The rear arm of a palletizing robot is a hollow section, 160 wide, 180 deep and 4 mm thick. At its lower end it needs a fork, and this is one side of it. Two an arm, 240 a year.

Distances run along the arm from the foot pivot. The foot pivot is at 0 and a link's pivot is at 250; both have a 40 mm pin in a pressed bush, 50 mm outside. The tube starts at 610. The two sides stand 160 mm apart, flush with the tube's flanks, and a hub 150 mm long turns between them at 250.

The worst load is a jammed lift: 16.5 kN on each side at the foot pivot, square to the arm and in the plane of the cheek. Both pivots must run true across the fork. The robot works indoors.

The foot load bends the cheek most at the second pivot, 250 mm along: 16.5 kN x 0.25 m = 4.1 kN m. I make the cheek as deep as the tube there, 180 mm, and 12 mm thick. Less the 50 mm eye, the section modulus is 63,000 mm³, so the stress is 65 MPa. That is low for S355 and leaves room for fatigue at the welds.

It is laser-cut from plate and laps the tube's flank from 610 to 795 mm, which gives long welds. Over the last 80 mm the outside is bevelled from 12 down to 4 mm. The end then matches the tube's wall, and the load isn't dumped into thin metal at a step.

The foot is rounded to 60 mm radius, with 35 mm of metal round the eye. Both eyes are reamed in line with the opposite cheek's after welding, since welding would pull eyes finished before it.

The model, in build123d:

```python
"""Rear foot cheek."""

import math
from build123d import *

X, Y, Z = Vector(1, 0, 0), Vector(0, 1, 0), Vector(0, 0, 1)
SIDES = (1, -1)  # toward +y and toward -y, across the cheek's depth
CUT = Mode.SUBTRACT
LEAD_IN = 0.5
RATIO = 6
FRONT_ARM = 1250
REAR_ARM = FRONT_ARM * RATIO / (RATIO - 1)
ARM_CHEEK = 12
REAR_DEPTH = 180
REAR_FOOT = (715, 795)
BEVEL_LAND, REAR_FOOT_R = 4, 60
EYE_D = 50
KEEPER_AT = 38
KEEPER_SCREW = 42
KEEPER_HOLES = [Vector(KEEPER_AT, s * KEEPER_SCREW) for s in SIDES]


def level(z):
    return Plane.XY.offset(z)


def side(y):
    """Drawn as (x, z); thickness runs toward -y."""
    return Plane((0, y, 0), x_dir=X, z_dir=-Y)


def at(point, z=Z, x=None):
    z = Vector(z).normalized()
    return Plane(point, x_dir=x or (X if abs(z.X) < 0.9 else Y).cross(z).cross(-z), z_dir=z).location


def polar(r, degrees, z=0):
    return Vector(r * math.cos(math.radians(degrees)), r * math.sin(math.radians(degrees)), z)


def outline(points):
    """A closed outline; a third number rounds that corner."""
    with BuildSketch() as sketch:
        Polygon(*[tuple(p)[:2] for p in points], align=None)
        for p in points:
            if len(p) > 2:
                fillet(sketch.vertices().sort_by_distance((p[0], p[1], 0))[0], p[2])
    return sketch.sketch


def box_of(x0, x1, y0, y1, r=0):
    return [(x, y, r) if r else (x, y) for x, y in ((x0, y0), (x1, y0), (x1, y1), (x0, y1))]


def slab(plane, shape, thickness, mode=Mode.ADD):
    extrude(plane * (outline(shape) if isinstance(shape, list) else shape), amount=thickness, dir=plane.z_dir, mode=mode)


def drill(points, out, d, depth):
    with Locations([at(p, out) for p in points]):
        Cylinder(d / 2, depth, align=(Align.CENTER, Align.CENTER, Align.MAX), mode=CUT)


def seat(points, out, d, depth):
    """A bored seat with its lead-in."""
    drill(points, out, d, depth)
    with Locations([at(p, out) for p in points]):
        Cone(d / 2, d / 2 + LEAD_IN, LEAD_IN, align=(Align.CENTER, Align.CENTER, Align.MAX), mode=CUT)


def hull(*circles):
    """The outline round (x, y, r) circles, listed anticlockwise."""
    ends = []
    for a, b in zip(circles, circles[1:] + circles[:1]):
        run = Vector(b[0] - a[0], b[1] - a[1])
        out = math.degrees(math.atan2(run.Y, run.X) - math.acos((a[2] - b[2]) / run.length))
        ends += [tuple(Vector(c[0], c[1]) + polar(c[2], out))[:2] for c in (a, b)]
    with BuildSketch() as sketch:
        Polygon(*ends, align=None)
        for x, y, r in circles:
            if r:
                with Locations((x, y)):
                    Circle(r)
    return sketch.sketch


depth = REAR_DEPTH
bevel = REAR_FOOT
pins = (0, REAR_ARM - FRONT_ARM)
nose = REAR_FOOT_R
keeper = False

half, (full, end) = depth / 2, bevel
with BuildPart() as part:
    slab(level(0), hull((0, 0, nose), (pins[1], 0, half)) if nose else hull((0, 0, half), (half, 0, half)), ARM_CHEEK)
    slab(level(0), box_of(pins[-1], end, -half, half), ARM_CHEEK)
    slab(side(half), [(full, ARM_CHEEK), (end, BEVEL_LAND), (end, ARM_CHEEK)], depth, CUT)
    seat([(x, 0, ARM_CHEEK) for x in pins], Z, EYE_D, ARM_CHEEK)
    if keeper:
        drill(KEEPER_HOLES, -Z, 8, ARM_CHEEK)

result = part.part
```
